- Joins the column of a desktop robot arm to its cross-shaped stand.
- Datum: column axis; x forward; z = 0 on top of the stand.
- Column above: lobed foot, 110 x 80 mm, with M4 nuts at (±20.5, ±13.5), 2.6 mm above its face, and 5 mm pin holes at (33, 15) and (-33, -15).
- A 4.6 mm cable leaves the column's face at x = -28.5, loops 11.5 mm below it and goes back in on the axis.
- Beam below: 40 mm wide along x, with M5 bolts from below at (±40, ±10), standing 6.5 mm out of it. It has bench-screw holes at (±59, 0).
- Legs below: 20 mm wide, centred on x = 20, running outward from y = ±20. Each has an M5 bolt from below at y = ±28 and a 6 mm T-slot on top.
- Loads: 10 N m of twist from the column; 49 N upward at a leg's end, y = ±208.
- 150 a year, for dry rooms, visible on the desk.

Threads, a flat seat and a deep cable recess are wanted in one piece, and 150 a year suit milling. I use 6061-T6 plate, anodised black.

The cable decides the height. Its loop needs 11.5 mm, so the plate is 10 mm thick with a 2 mm land under the column, 12 mm in all. A 24 mm round hole and a slot 12 mm wide give the loop its way.

The diameter is 140 mm, so that each leg gets a second fixing at y = ±60, by a screw into its slot. With 49 N at the leg's end, the plate's edge at y = 67 is the fulcrum and the inner bolt holds 49 x 141 / 39 = 177 N, little for M5.

Two 5 mm pins take the column's twist: 10 / (2 x 0.0362) = 138 N each. The column's screws are countersunk from below, so the plate sits flat on the stand. Six 4.5 mm holes in two rows take bench screws; with the beam fitted, only the middle two are free.

The part in FreeCAD (millimetres):

```python
"""Base plate."""

import math

import FreeCAD as App
import Part
from FreeCAD import Vector

PROFILE = 20
LEG_X = 20
BEAM_BOLT_X = 40
LEG_BOLT_Y = 28
LEG_SCREW_Y = 60
PLATE_D, PLATE_T, PLATE_LAND, LAND_INSET = 140, 10, 2, 2
BENCH_X, BENCH_PITCH, BENCH_D = 59, 20, 4.5
LOOP_HOLE_D, LOOP_SLOT = 24, 12  # room for the cable's loop under the column
DRUM_R = 40
LOBE_R = 30
LOBE_X = 25
CREASE_R = 5
NOTCH_X = 26
END_HOLE_X = 20.5
END_HOLE_Y = 13.5
CLOCK_PIN_D = 5
END_PIN_AT = (33, 15)
BREAK = 0.4
CLEAR = {3: 3.4, 4: 4.5, 5: 5.5}
SINK_D = {3: 6.8, 4: 9}


def four(x, y):
    return [(x, y), (-x, y), (-x, -y), (x, -y)]


END_HOLES = four(END_HOLE_X, END_HOLE_Y)
END_PINS = [END_PIN_AT, (-END_PIN_AT[0], -END_PIN_AT[1])]
BEAM_BOLTS = four(BEAM_BOLT_X, PROFILE / 2)
LEG_BOLTS = [(LEG_X, -LEG_BOLT_Y), (LEG_X, LEG_BOLT_Y)]
LEG_SCREWS = [(LEG_X, -LEG_SCREW_Y), (LEG_X, LEG_SCREW_Y)]
BENCH_HOLES = [(x, k * BENCH_PITCH) for x in (-BENCH_X, BENCH_X) for k in (-1, 0, 1)]


def lobed(inset=0):
    """The outline of the column's foot: a drum with a lobe on each side."""
    drum, lobe, crease = DRUM_R - inset, LOBE_R - inset, CREASE_R + inset
    # the crease's arc touches the drum and the lobe from outside
    x = (LOBE_X**2 + (drum + crease) ** 2 - (lobe + crease) ** 2) / (2 * LOBE_X)
    y = math.sqrt((drum + crease) ** 2 - x**2)
    centre = Vector(x, y, 0)
    lobe_centre = Vector(LOBE_X, 0, 0)
    on_drum = centre * (drum / (drum + crease))
    on_lobe = lobe_centre + (centre - lobe_centre) * (lobe / (lobe + crease))
    middle = centre + (on_drum + on_lobe - centre * 2).normalize() * crease

    upper = [on_drum, middle, on_lobe]
    lower = [Vector(p.x, -p.y, 0) for p in reversed(upper)]
    right = upper + [Vector(LOBE_X + lobe, 0, 0)] + lower
    left = [p * -1 for p in right]
    points = right + [Vector(0, -drum, 0)] + left + [Vector(0, drum, 0), on_drum]
    arcs = [Part.Arc(*points[i:i + 3]).toShape() for i in range(0, len(points) - 1, 2)]
    return Part.Face(Part.Wire(arcs))


top = PLATE_T + PLATE_LAND


def holes(places, diameter):
    return [Part.makeCylinder(diameter / 2, top, Vector(x, y, 0)) for x, y in places]


plate = Part.makeCylinder(PLATE_D / 2, PLATE_T)
plate = plate.makeChamfer(BREAK, [e for e in plate.Edges if isinstance(e.Curve, Part.Circle)])

# land under the column
land = lobed(LAND_INSET).translated(Vector(0, 0, PLATE_T)).extrude(Vector(0, 0, PLATE_LAND))
plate = plate.fuse(land).removeSplitter()

slot_end, slot_r = -NOTCH_X - 2, LOOP_SLOT / 2
slot = Part.Wire([
    Part.makeLine(Vector(0, slot_r, 0), Vector(slot_end, slot_r, 0)),
    Part.Arc(
        Vector(slot_end, slot_r, 0),
        Vector(slot_end - slot_r, 0, 0),
        Vector(slot_end, -slot_r, 0),
    ).toShape(),
    Part.makeLine(Vector(slot_end, -slot_r, 0), Vector(0, -slot_r, 0)),
    Part.makeLine(Vector(0, -slot_r, 0), Vector(0, slot_r, 0)),
])

cuts = holes([(0, 0)], LOOP_HOLE_D)
cuts.append(Part.Face(slot).extrude(Vector(0, 0, top)))
cuts += holes(BENCH_HOLES, BENCH_D)
cuts += holes(LEG_SCREWS, CLEAR[5])
cuts += holes(BEAM_BOLTS + LEG_BOLTS, 5)  # M5
cuts += holes(END_PINS, CLOCK_PIN_D)
cuts += holes(END_HOLES, CLEAR[4])
# 90 degree countersinks in the underside
sink_depth = (SINK_D[4] - CLEAR[4]) / 2
cuts += [
    Part.makeCone(SINK_D[4] / 2, CLEAR[4] / 2, sink_depth, Vector(x, y, 0))
    for x, y in END_HOLES
]

result = plate.cut(cuts).removeSplitter()
Part.show(result)
```
